The lower arm of our painting robot is a hollow casting with a hand opening in its flank, where the fitter pulls the cables through. We need the lid for it.

Measure from the shoulder axis, x to the rear and z up the arm. The opening has corners at (52, 312), (52, 715), (−95, 715) and (−84, 312). Round it is a flat seat with M5 threads: at x 67 for z 296, 392, 492, 592, 692 and 731; at x −22 for z 292 and 731; and six along the front from (−97, 256) to (−111, 731), evenly spaced. The flank itself runs from x −119 to 110 at z 228 and from −134 to 106 at z 743, with its edges rounded by 6 mm. The lid carries no load. It keeps overspray out, gets wiped with solvent, and comes off for service. Yearly need: 300.

A lid with no load on a flat seat needs no ribs or flanges, so it is a flat blank, laser-cut from 3 mm 5052 aluminium and painted. A cut file costs nothing to keep, which suits 300 a year.

The outline laps the opening by at least 26 mm on every side. That leaves room for the screws on the seat and keeps the edge inside the flank's rounding. The lower edge dips at the front to z 234, because the lowest thread is at z 256.

All fourteen threads are used. They are at most 100 mm apart, so a 3 mm sheet lies down between them without a stiffening bend. The holes are 5.5 mm for M5, which takes up the scatter between a laser-cut sheet and drilled threads over nearly half a metre. They stay plain, for low button heads that are easy to wipe. The outer edge is deburred after cutting, since a fitter handles it bare-handed.

CAD program (FreeCAD, mm):

```python
"""Side plate. From the shoulder axis, x runs to the rear and y up the arm (the brief's z); z runs into the arm, from the outer face at 0 to the seat at 3."""

import FreeCAD as App
import Part
from FreeCAD import Vector

SIDE_PLATE = [(80, 283, 6), (80, 743, 6), (-123, 743, 6), (-108, 228, 6), (-45, 276, 120)]
SIDE_PLATE_SCREWS = [(67, z) for z in (296, 392, 492, 592, 692, 731)] + [(-22, 731), (-22, 292)] + [(-97 - 2.8 * k, 256 + 95 * k) for k in range(6)]


def sketch_of(outline):
    """The face inside an outline of rounded corners (x, y, r): an arc in each corner and a tangent to the next."""
    arcs = []
    for before, (x, y, r), after in zip(outline[-1:] + outline[:-1], outline, outline[1:] + outline[:1]):
        corner = Vector(x, y, 0)
        a, b = (Vector(p[0] - x, p[1] - y, 0).normalize() for p in (before, after))
        scale = r / abs(a.cross(b).z)
        middle = corner + (a + b) * scale
        setback = (1 + a.dot(b)) * scale
        on_arc = middle + (corner - middle).normalize() * r
        arcs.append((corner + a * setback, on_arc, corner + b * setback))
    edges = []
    for arc, following in zip(arcs, arcs[1:] + arcs[:1]):
        edges.append(Part.Arc(*arc).toShape())
        edges.append(Part.LineSegment(arc[2], following[0]).toShape())
    return Part.Face(Part.Wire(edges))


SIDE_PLATE_T = 3
SIDE_PLATE_HOLE_D = 5.5

plate = sketch_of(SIDE_PLATE).extrude(Vector(0, 0, SIDE_PLATE_T))
holes = [Part.makeCylinder(SIDE_PLATE_HOLE_D / 2, SIDE_PLATE_T + 2, Vector(x, y, -1)) for x, y in SIDE_PLATE_SCREWS]

result = plate.cut(holes)
Part.show(result)
```
